Seal wanted between a plastic box and its flat clear lid, on a robot that dives to 3 m and is opened after every session.

- Rim and lid: 228 x 130 mm, corners 32 mm. Opening: 190 x 98 mm, corners 18 mm, on the same centre.
- The rim has a bead round the opening, 2 mm wide and 0.6 mm high.
- Twelve M3 screws, from the centre: (0 and ±50, ±58), (±107, 0), (±99, ±50) mm. Each passes a steel spacer 7 mm outside and 2 mm long, which sets the gap between rim and lid. The spacers must not get lost when the lid is off.
- Each screw is tightened to 0.2 N m. The rim and lid are plastic and must not bow much.
- Outside pressure 0.3 bar, chlorinated water, silicone grease.
- Yearly need: 60.

The spacers fix the gap at 2 mm, so the sheet is 2 mm thick: it just fills the gap, and only the bead squeezes it. That is 0.6 / 2 = 30%, and I expect about a quarter once rim and lid have given a little.

A hard rubber would bow the plastic between screws, so I choose solid EPDM of 40 Shore A. It stands chlorinated water and silicone grease. Foam would be softer still, but it takes a set when it is clamped again and again.

It is laser-cut in one piece, since a joint in the ring would be the first place to leak. The outline matches the rim and opening, so a child can lay it by eye. The screw holes are 6.8 mm, and so grip the 7 mm spacers and keep them in place when the lid comes off.

The part in OpenSCAD (millimetres):

```openscad
// Gasket.

$fn = 96;

SIDES = [-1, 1];  // port, starboard
HULL_L = 198;
HULL_W = 106;
HULL_R = 22;
WALL = 4;
FLANGE_L = 228;
FLANGE_W = 130;
FLANGE_R = 32;
BOLT_PITCH = 50;
BOLT_SIDE_Y = 58;
BOLT_END_X = 107;
BOLT_CORNER = [99, 50];
LID_BOLTS = concat(
    [for (s = SIDES, k = [-1:1]) [k * BOLT_PITCH, s * BOLT_SIDE_Y]],
    [for (e = SIDES) [e * BOLT_END_X, 0]],
    [for (e = SIDES, s = SIDES) [e * BOLT_CORNER[0], s * BOLT_CORNER[1]]]
);
GASKET_T = 2;
// steel spacers as thick as the gasket sit in its holes: the lid comes up hard on them,
// and they hold down the threaded inserts in the rim that take the screws
STOP_D = 7;
STOP_GRIP = 0.2;

module rounded_rectangle(l, w, r) {
    offset(r = r)
        square([l - 2 * r, w - 2 * r], center = true);
}

module gasket() {
    linear_extrude(height = GASKET_T)
        difference() {
            rounded_rectangle(FLANGE_L, FLANGE_W, FLANGE_R);
            rounded_rectangle(HULL_L - 2 * WALL, HULL_W - 2 * WALL, HULL_R - WALL);
            for (p = LID_BOLTS)
                translate(p)
                    circle(d = STOP_D - STOP_GRIP);
        }
}

gasket();
```
